At the port end of a drone's tailplane, a corner piece must join it to the fin standing below and keep the air flowing smoothly round the bend; 20 a year. Measure from the fin's middle plane, back from the tailplane's nose, and up from its chord plane. Both meet the corner with the same symmetrical section, 252 chord and 10.5 % thick: the tailplane's 0.85 mm skins end 16 inboard, the fin 20 below. Two lugs on the fin, 10 wide and 12 long, rise to 6 above the chord plane at 36 and 134 back, and hold M4 inserts on that plane, facing outboard. A 16 mm spar enters at 55 back, and an 8.08 mm knurled hinge bush sits at 197. The starboard corner is this one's mirror image; only there does an 8 mm lead way run at 104, to an upright plug 14 × 9 and 24 long. The tail puts about 70 N on this corner, up or down, in sun and sea air.

A wing section that turns through a right angle, with pockets from three sides, is printed in PETG; at 20 a year no tool would pay.

Inboard, a 12 mm spigot slips inside the tailplane's skins, and a 16.3 mm bore, 28 deep, takes the spar. Below, two pockets fit the fin's lugs with 0.4 of play. A push down bears on the fin's top; a pull of 70 N up goes through the two M4 screws in shear. It acts at the quarter chord, 63 back, so the front screw takes 70 × (134 − 63) / 98 = 51 N and the rear one 19 N.

The screw heads sit 9.4 out, which leaves 4.4 of plastic under them. The surface there is nearly 12 out, so the 2.2 mm heads don't stand proud.

Four bays between the fittings are hollow with walls of 2.6, or 1.4 in the spigot, since mass this far aft upsets the balance. The bush is pressed into an 8 mm seat 7 deep. An upright pocket, 14.3 × 9.3, opens toward the fin at 104 back, where an 8 mm lead way comes in. Both serve the starboard corner, and stay empty in this one.

The part in build123d (millimetres):

```python
"""Port tail corner."""

import math
from functools import cache
from build123d import *

SEAM = 0.085  # half of the bond line between two shells
BOND = 0.15  # bond line round a plug in its pocket
HINGE_PLY = 6
JOINT_CONNECTOR = (14, 9, 14, 24)
CONNECTOR_GAP = 1
TAIL_SKIN = 0.85
EDGE = 1.3  # half the thickness of the trailing edge
SPIGOT, SPIGOT_PLAY = 12, 0.35  # under the ends of the skins
CONDUIT_D = 8
FLAP_CHORD = 55
BUSH_SEAT = 8
TAIL_CHORD = 252
TAIL_THICK = 0.105
CORNER_W = 16
FIN_TOP = -20
TAIL_SCREWS = (36, 134)
TAIL_SCREW_SEAT = 9.4
TAIL_SPAR_Y = 55
TAIL_SPAR_D = 16
TAIL_LEAD_Y = 104
LUG_W, LUG_L, LUG_TOP = 10, 12, 6  # the fin cap's lugs in the tail corner
CORNER_WALL, CORNER_BAYS = 2.6, ((9, 27), (66, 94), (114, 125), (143, 184))  # the tail corner is hollow between its fittings
CAP_TOP = FIN_TOP + SEAM
UP = (Align.CENTER, Align.CENTER, Align.MIN)


def steps(a, b, n):
    return [a + (b - a) * i / n for i in range(n + 1)]


def inset(line, s, t, wall):
    """The point t of a skin's section at s, moved in by wall, square to the skin."""
    u, v = line(s, t)
    du, dv = (b - a for a, b in zip(line(s, t - 0.001), line(s, t + 0.001)))
    nu, nv = -dv / math.hypot(du, dv), du / math.hypot(du, dv)
    lean = sum((b - a) * n for a, b, n in zip(line(s - 0.5, t), line(s + 0.5, t), (nu, nv)))
    return u + nu * wall * math.hypot(1, lean), v + nv * wall * math.hypot(1, lean)


def spline(points):
    return Edge.make_spline([Vector(p) for p in points], parameters=list(range(len(points))))


def shut(points, *corners):
    """A smooth line through points, closed by straight ones over corners."""
    back = [points[-1], *corners, points[0]]
    return Wire([spline(points), *(Edge.make_line(a, b) for a, b in zip(back, back[1:]))])


def aerofoil(chord, thick, camber, t):
    """A NACA four-digit section: t runs from -1 at the upper trailing edge round the nose to 1."""
    u = t * t
    half = 5 * thick * chord * (0.2969 * abs(t) - 0.126 * u - 0.3516 * u ** 2 + 0.2843 * u ** 3 - 0.1036 * u ** 4) + EDGE * u
    mean = camber * chord * (u * (0.8 - u) / 0.16 if u < 0.4 else (0.2 + 0.8 * u - u * u) / 0.36)
    return u * chord, mean - math.copysign(half, t)


def tail_line(x, t):
    return aerofoil(TAIL_CHORD, TAIL_THICK, 0, t)


def foil(line, x, wall=0, end=None):
    """The points of a wing section, wall inside its skin, as far aft as end."""
    chord = line(x, 1)[0]
    last = math.sqrt((end or chord - wall) / chord)
    return [inset(line, x, t, wall) for t in steps(-last, last, 32)]


def foil_body(line, x0, x1, wall=0, end=None):
    return Solid.make_loft([shut([(x, y, z) for y, z in foil(line, x, wall, end)]) for x in (x0, x1)], ruled=True)


def connector_plan(size, grow=0):
    with BuildSketch() as sketch:
        RectangleRounded(size[0] + 2 * grow, size[1] + 2 * grow, 2.5 + grow)
    return sketch.sketch


TAIL_HINGE = TAIL_CHORD - FLAP_CHORD
TAIL_CONNECTOR = Pos(0, TAIL_LEAD_Y, CAP_TOP) * Rot(0, 0, 90)


@cache
def make_port_tail_corner():
    """Turns the tailplane's section down into the fin's."""
    def section(y, wall=0):
        half, inboard, foot = tail_line(0, -math.sqrt(y / TAIL_CHORD))[1] - wall, -CORNER_W - (SPIGOT + 1) * (wall > 0), CAP_TOP - wall
        corners = [(half, y, 0), (half, y, foot), (-half, y, foot), (-half, y, -half), (inboard, y, -half), (inboard, y, half), (0, y, half)]
        turn = Edge.make_three_point_arc(corners[-1], (half * math.sqrt(0.5), y, half * math.sqrt(0.5)), corners[0])
        return Wire([*(Edge.make_line(a, b) for a, b in zip(corners, corners[1:])), turn])

    with BuildPart() as part:
        add(Solid.make_loft([section(TAIL_CHORD * t * t) for t in steps(0.04, 1, 18)]))
        add(foil_body(tail_line, -CORNER_W - SPIGOT, -CORNER_W, TAIL_SKIN + SPIGOT_PLAY, TAIL_HINGE - 20))
        for bay in CORNER_BAYS:
            add(Solid.make_loft([section(y, CORNER_WALL) for y in steps(*bay, 2)]), mode=Mode.SUBTRACT)
        extrude(TAIL_CONNECTOR * connector_plan(JOINT_CONNECTOR, BOND), CONNECTOR_GAP + JOINT_CONNECTOR[3], mode=Mode.SUBTRACT)
        with Locations(*[(LUG_W / 2, y, FIN_TOP) for y in TAIL_SCREWS]):
            Box(LUG_W + 0.4, LUG_L + 0.4, LUG_TOP + 0.4 - FIN_TOP, align=(Align.MAX, Align.CENTER, Align.MIN), mode=Mode.SUBTRACT)
        with Locations(Plane.YZ.offset(-CORNER_W - SPIGOT)):
            with Locations((TAIL_SPAR_Y, 0)):
                Cylinder(TAIL_SPAR_D / 2 + 0.15, CORNER_W + SPIGOT, align=UP, mode=Mode.SUBTRACT)
            with Locations((TAIL_LEAD_Y, 0)):
                Cylinder(CONDUIT_D / 2, CORNER_W + SPIGOT, align=UP, mode=Mode.SUBTRACT)
        with Locations(Plane((-CORNER_W, TAIL_HINGE, 0), z_dir=(-1, 0, 0))):
            Hole(BUSH_SEAT / 2, HINGE_PLY + 1)
        with Locations(*[Plane((20, y, 0), z_dir=(1, 0, 0)) for y in TAIL_SCREWS]):
            CounterBoreHole(2.25, 4.1, 20 - TAIL_SCREW_SEAT, 20)
    return part.part


result = make_port_tail_corner()
```
